This base carries a bottle neck clamp on a starwheel, 2,000 a year, and holds the arms' sliding plane 4.5 mm above the star. From the midpoint between the arm pivots, on that plane, it takes two 7.53 mm post feet at 9 mm either side, a cam housing with an 11.97 mm spigot 33.5 mm behind, whose bush flange (15 mm across, 1 mm thick) must lie below the plane, and M6 screws 24 mm either side, 21.3 mm behind. A bottle hangs 20.6 N at 43.5 mm ahead, its 33 mm ring must stay clear, stations side by side allow 70 mm of width and 45 mm at the rear, 63 mm behind, and daily spray must reach hollows in the open arms 7.6 mm ahead, 9 mm behind, 17 to 37 mm behind and 51 to 54 mm behind, 6 to 14 mm off centre.

The plate must be flat, rustproof and true between its holes. Stainless 304 is laser cut to outline, since 2,000 a year don't repay a stamping die, then ground flat. All round holes are finished in one set-up, which keeps pivots and cam in line.

The given plane fixes the thickness at 4.5 mm. The weakest section runs through two wash windows 9 mm behind the pivots, where 22.4 mm of width remains. The bottle's moment there is 20.6 × 52.5 = 1,082 N mm, so the stress is about 14 MPa.

The outline is 61 mm wide at the screws and tapers to 38.4 mm at the rear. Its front edge ends 12.8 mm ahead of the pivots, well short of the ring. A recess 15.2 mm across and 1.1 mm deep sinks the bush flange by 0.1 mm, so the arms pass over it. Eight windows, 4 mm wide, let spray into the arms' hollows and drain them. The edges of outline and windows are rounded by 0.3 mm.

The model, in build123d:

```python
"""Retaining plate."""

from build123d import *

PIVOT_X = 9
CAM_Y = -33.5
PLATE_T, PLATE_EDGE_R = 4.5, 0.3
PLATE_REAR = -61.5
PLATE_SIDE = [(19.2, PLATE_REAR, 4), (30.5, -27.5, 10), (30.5, -15, 4.5), (19.2, -15, 4.5), (19.2, 12.8, 3)]  # x, y, corner radius
MOUNT_X, MOUNT_Y, MOUNT_D = 24, -21.3, 6.4  # to the star: ISO 273 fine for M6; socket caps without washers clear the arms
MOUNT_HOLES = [(-MOUNT_X, MOUNT_Y), (MOUNT_X, MOUNT_Y)]
PIVOT_HOLES = [(-PIVOT_X, 0), (PIVOT_X, 0)]
HOLE_CHAMFER = 0.2
POST_HOLE_D, HOUSING_HOLE_D = 7.5, 12  # reamed H7
BUSH_RECESS_D, BUSH_SUNK = 15.2, 0.1  # the upper bush's flange stays under the arms' path
WINDOW_WIDTH = 4
WASH_WINDOWS = [  # from centre to centre; under the arms' channels and dimples, which are sprayed and drain through them
    ((6.5, 7.6), (13.5, 7.6)), ((9.5, -9), (13.5, -9)), ((13, -17.5), (11.4, -36.5)), ((6.8, -51), (6.2, -53.5)),
]
BUSH_FLANGE_T = 1
BUSH_RECESS_DEPTH = BUSH_FLANGE_T + BUSH_SUNK


def nearest(shapes, *points):
    return [shapes.sort_by_distance(point)[0] for point in points]


def rounded(corners):
    """A face through corners (x, y, radius)."""
    with BuildSketch() as sketch:
        with BuildLine():
            Polyline(*[corner[:2] for corner in corners], close=True)
        make_face()
        for x, y, radius in corners:
            if radius:
                fillet(nearest(sketch.vertices(), (x, y, 0)), radius)
    face = sketch.face()
    return face if face.normal_at().Z > 0 else -face


def plate_outline():
    return rounded(PLATE_SIDE + [(-x, y, r) for x, y, r in reversed(PLATE_SIDE)])


def wash_windows():
    with BuildSketch() as sketch:
        for ends in WASH_WINDOWS:
            SlotCenterPoint((Vector(ends[0]) + Vector(ends[1])) / 2, ends[0], WINDOW_WIDTH)
        mirror(about=Plane.YZ)
    return [face if face.normal_at().Z > 0 else -face for face in sketch.faces()]


def sharp_edges(part, least=20):
    """Edges whose two faces meet at more than the least angle."""
    faces = {}
    for face in part.faces():
        for edge in face.edges():
            faces.setdefault(edge, []).append(face)
    return ShapeList(edge for edge, pair in faces.items() if len(pair) == 2 and pair[0].normal_at(edge @ 0.5).get_angle(pair[1].normal_at(edge @ 0.5)) > least)


with BuildPart() as plate:
    extrude(plate_outline(), amount=-PLATE_T)
    extrude(wash_windows(), amount=-PLATE_T, mode=Mode.SUBTRACT)
    fillet(sharp_edges(plate.part), PLATE_EDGE_R)
    for places, diameter in ((MOUNT_HOLES, MOUNT_D), (PIVOT_HOLES, POST_HOLE_D)):
        with Locations(*places):
            Hole(diameter / 2)
        chamfer(plate.edges(Select.LAST).filter_by(GeomType.CIRCLE), HOLE_CHAMFER)
    with Locations((0, CAM_Y)):
        CounterBoreHole(HOUSING_HOLE_D / 2, BUSH_RECESS_D / 2, BUSH_RECESS_DEPTH)
    chamfer(nearest(plate.edges(), *[(0, CAM_Y + HOUSING_HOLE_D / 2, z) for z in (-BUSH_RECESS_DEPTH, -PLATE_T)]), HOLE_CHAMFER)

result = plate.part
```
